The last housing of a painting robot carries the tool. Datum: where the bend axis and the tool axis cross at right angles; sizes in mm.

- Bend shaft: 34 nose; eight M4 threads and a 4 mm pin on a 42 circle. The head clamps its bearing's inner ring, 50 bore, whose face is 45 from the datum; the shaft ends 0.1 short of it.
- A seal ring, 54 bore and 9 long, sits on the head at that face.
- A fixed ring, 103 across, ends 8 beyond the face toward the datum.
- Two gears, 43 across, mesh round the datum. The tool shaft goes in with its gear mounted.
- Tool bearings: 47 outside, filling 29.5 to 47.5 along the tool axis. A shim on their outer ring, 41 bore and 0.5 thick, reaches 48; it is chosen thicker where the bearings are narrow.
- Seal cap over them at 48: six M3 on a 56 circle.
- Payload 10 kg, centred up to 150 beside the tool axis and 221 along it; 90 N m peak about the bend axis.
- Grease inside, overspray outside.
- 100 a year.

Two bores crossing at right angles form this part, so it is cast in A356 round one core and bored from three sides.

The room along the bend axis is 52 mm across and open at the far end, where a cap is pressed in later. Through that opening the eight M4 screws go in; their heads reach 49 mm across and bear on a 15 mm floor. They hold the peak by friction on the bearing's ring, at least 25 mm from the axis, with 90 / 0.025 / (8 x 0.15) = 3.0 kN each.

Along the tool axis the bearing bore is 47 mm, with a 44 mm bore behind it. That leaves a 1.5 mm shoulder for the outer ring and still lets the 43 mm gear pass on its shaft.

The face under the seal cap is cut 0.1 mm short of 48 mm, so the cap clamps the bearings, through their shim, and not the housing. On the joint side the body begins 10 mm from the face and clears the fixed ring by 2 mm. The outside is rounded, about 104 mm across.

The part in CadQuery (millimetres):

```python
"""Wrist head: origin at the datum, z along the bend axis away from its shaft, the tool toward -y."""

import math
import cadquery as cq

POINT = 140  # of carbide drills
DRAFT = 1.5  # on sand castings
STOCK = 3  # on cast faces that are machined
LEAD = 0.5  # lead-in chamfer
SHIM = 0.5  # between the tool bearings' outer ring and the seal cap; its thickness is chosen to stand CLAMP_GAP proud of the head
CLAMP_GAP = 0.1  # a shaft or housing ends this short of the ring or plate that its screws clamp
WRIST_OFFSET = 105  # tool axis beside the forearm's axis, from which the bend shaft's sizes run
WRIST_FACE_Z = 60
BEND_SEAL = (60, 72, 7)
RETAINER_THICK = 8
BEND_NOSE, HEAD_PCD, HEAD_HUB = 34, 42, 54  # a hardened ring on the head's hub runs in the seal
BEND_RING = RETAINER_THICK + 1
HEAD_SOLE, HEAD_HUB_Z, HEAD_ROOM, HEAD_FLOOR, HEAD_CAP_Z = 48, WRIST_FACE_Z - WRIST_OFFSET, 52, -30, 33
HEAD_ROWS = [(-HEAD_SOLE - STOCK, -34, 34, -34, 34, 2), (-36, -40, 40, -34.5, 35.5, 2.3), (-16, -50, 50, -35, 37, 3), (-4, -52, 52, -35, 37, 3.2), (52, -52, 52, -35, 37, 3.2)]  # along, two sides, joint side, cap side, fullness
HEAD_CAP = (58, 4, 7)
HEAD_CROWN_R = 51.6
TOOL_BEARING = (30, 47, 9)
TOOL_SHOULDER = 44
TOOL_BEARINGS_Z = HEAD_SOLE - SHIM - 2 * TOOL_BEARING[2]
SOLE_CAP_PCD = 56


def turned(profile, plane="XZ"):
    """A turned shape from its (diameter, height) points, about the plane's upright axis."""
    return cq.Workplane(plane).polyline([(d / 2, z) for d, z in profile]).close().revolve(360, (0, 0, 0), (0, 1, 0))


def seat(d, z0, z1, plane="XZ"):
    """A bore with a lead-in at its mouth z0, open for the stock before it."""
    way = math.copysign(1, z1 - z0)
    return turned([(0, z0 - way * 2 * STOCK), (d + 2 * LEAD, z0 - way * 2 * STOCK), (d + 2 * LEAD, z0), (d, z0 + way * LEAD), (d, z1), (0, z1)], plane)


def drills(mouths, d, depth, pitch=0, point=POINT):
    """The room that a set of blind holes takes, down from their mouths; threads stand at their major diameter."""
    core, end = d - pitch, depth + 2 * pitch
    tip = core / 2 / math.tan(math.radians(point / 2))
    thread = [(core, -depth), (core, -end)] if pitch else []
    tool = turned([(0, 1), (d, 1), (d, -depth), *thread, (0, -end - tip)]).val()
    return mouths.eachpoint(lambda loc: tool.moved(loc), useLocalCoordinates=True)


def section(y, x0, x1, z0, z1, n):
    """The outline across Y at y: z0 to z1 wide at x = 0, x0 to x1 high; n is 2 for an ellipse and 6 for nearly square. Both halves lean in from x = 0 by the draft."""
    z, half, edges = (z0 + z1) / 2, (z1 - z0) / 2, []
    for high in (x1, x0):
        slant = min(math.tan(math.radians(DRAFT)) * abs(high), 0.6 * half)
        turns = [k * math.pi / 400 for k in range(401)]
        rise = [abs(math.sin(t)) ** (2 / n) if 0 < k < 400 else 0 for k, t in enumerate(turns)]
        fine = [cq.Vector(high * r, y, z + (half - slant * r) * math.copysign(abs(math.cos(t)) ** (2 / n), math.cos(t))) for t, r in zip(turns, rise)]
        run = [0]
        for a, b in zip(fine, fine[1:]):
            run.append(run[-1] + (b - a).Length)
        points = [fine[0]]
        for k in range(1, 16):
            s = run[-1] * k / 16
            i = max(j for j in range(400) if run[j] <= s)
            points.append(fine[i] + (fine[i + 1] - fine[i]) * ((s - run[i]) / (run[i + 1] - run[i])))
        points.append(fine[-1])
        ways = [cq.Vector(way * high, 0, -slant).normalized() * (run[-1] / 16) for way in (1, -1)]
        edges.append(cq.Edge.makeSpline(points, tangents=ways, parameters=list(range(17)), scale=False))
    return cq.Wire.assembleEdges(edges)


def barrel(row):
    """Rows that close an end round, as a barrel about z that narrows at its tip."""
    y, x0, x1, z0, z1, n = row
    z = (z0 + z1) / 2
    rows = []
    for f in (1, 0.99, 0.97, 0.93, 0.87, 0.8, 0.7, 0.6, 0.5, 0.4, 0.3, 0.2, 0.12):
        narrow = 1 - 0.75 * (1 - f) ** 2
        rows.append((y * math.sqrt(1 - f * f), x0 * f, x1 * f, z + (z0 - z) * narrow, z + (z1 - z) * narrow, n))
    return rows


def even(rows, count=20):
    """Rows at even steps, on curves that pass through the given ones and never overshoot them."""
    steps = [math.hypot(b[0] - a[0], max(abs(v - u) for u, v in zip(a[1:5], b[1:5]))) for a, b in zip(rows, rows[1:])]
    rates = [[(v - u) / h for u, v in zip(a, b)] for a, b, h in zip(rows, rows[1:], steps)]
    slopes = [rates[0], *([2 * p * q / (p + q) if p * q > 0 else 0 for p, q in zip(a, b)] for a, b in zip(rates, rates[1:])), rates[-1]]
    out = []
    for i in range(count):
        s, k = i * sum(steps) / (count - 1), 0
        while k < len(steps) - 1 and s > steps[k]:
            s, k = s - steps[k], k + 1
        t, h = s / steps[k], steps[k]
        out.append([(1 + 2 * t) * (1 - t) ** 2 * a + t * (1 - t) ** 2 * h * p + t * t * (3 - 2 * t) * b + t * t * (t - 1) * h * q for a, b, p, q in zip(rows[k], rows[k + 1], slopes[k], slopes[k + 1])])
    return out


# the cast skin, with its hub
rows = even(HEAD_ROWS[:-1] + barrel(HEAD_ROWS[-1]), count=24)
hub_z = HEAD_HUB_Z - STOCK - 1
hub = cq.Workplane("XY", origin=(0, 0, hub_z)).circle(BEND_SEAL[0] / 2 + STOCK).extrude(-24 - hub_z)
head = (
    cq.Workplane(obj=cq.Solid.makeLoft([section(*r) for r in rows]))
    .union(hub)
    .edges(cq.selectors.BoxSelector((-35, -35, -40), (35, 35, -24), boundingbox=True))
    .fillet(2)
)

# faces of the hub and the sole
head = head.intersect(
    cq.Workplane("XY", origin=(0, CLAMP_GAP - HEAD_SOLE, HEAD_HUB_Z)).box(200, 200, 200, centered=(True, False, False))
)

# seat of the seal's ring
head = head.cut(turned([
    (HEAD_HUB - 2 * LEAD, HEAD_HUB_Z),
    (HEAD_HUB, HEAD_HUB_Z + LEAD),
    (HEAD_HUB, HEAD_HUB_Z + BEND_RING),
    (90, HEAD_HUB_Z + BEND_RING),
    (90, HEAD_HUB_Z - 1),
    (HEAD_HUB - 2 * LEAD, HEAD_HUB_Z - 1),
]))

# bores along the bend axis
head = head.cut(cq.Workplane("XY", origin=(0, 0, HEAD_CAP_Z)).circle((HEAD_CAP[0] + 1) / 2).extrude(10))
head = head.cut(seat(HEAD_ROOM, HEAD_CAP_Z, HEAD_FLOOR)).cut(seat(BEND_NOSE, HEAD_HUB_Z, HEAD_FLOOR + 1))

# bores along the tool axis
head = head.cut(seat(TOOL_BEARING[1], -HEAD_SOLE, -TOOL_BEARINGS_Z, "XY"))
head = head.cut(cq.Workplane("XZ", origin=(0, -10, 0)).circle(TOOL_SHOULDER / 2).extrude(HEAD_SOLE - 10))

# screw holes and dowel hole in the hub
head = head.cut(
    cq.Workplane("XY", origin=(0, 0, HEAD_HUB_Z - 1))
    .polarArray(HEAD_PCD / 2, 22.5, 360, 8)
    .circle(4.5 / 2)
    .extrude(HEAD_FLOOR - HEAD_HUB_Z + 2)
)
head = head.cut(drills(cq.Workplane("YX", origin=(HEAD_PCD / 2, 0, HEAD_HUB_Z)), 4, 6.5))

# M3 threads in the sole
head = head.cut(drills(cq.Workplane("XZ", origin=(0, -HEAD_SOLE, 0)).polarArray(SOLE_CAP_PCD / 2, 30, 360, 6), 3, 8.5, pitch=0.5))

# a zero mark: an axis is at zero when its two dimples stand in line
head = head.cut(drills(cq.Workplane("ZX", origin=(0, HEAD_CROWN_R, -14)), 3, 1.5, point=118))

# an M10 x 1 grease port, and the way that runs on from it to the room
deep = 11
head = head.cut(drills(cq.Workplane("ZX", origin=(0, HEAD_CROWN_R, 0)), 10, deep, pitch=1))
head = head.cut(drills(cq.Workplane("ZX", origin=(0, HEAD_CROWN_R - deep, 0)), 6, HEAD_CROWN_R - deep - (HEAD_ROOM / 2 - 1), point=118))

result = head
```
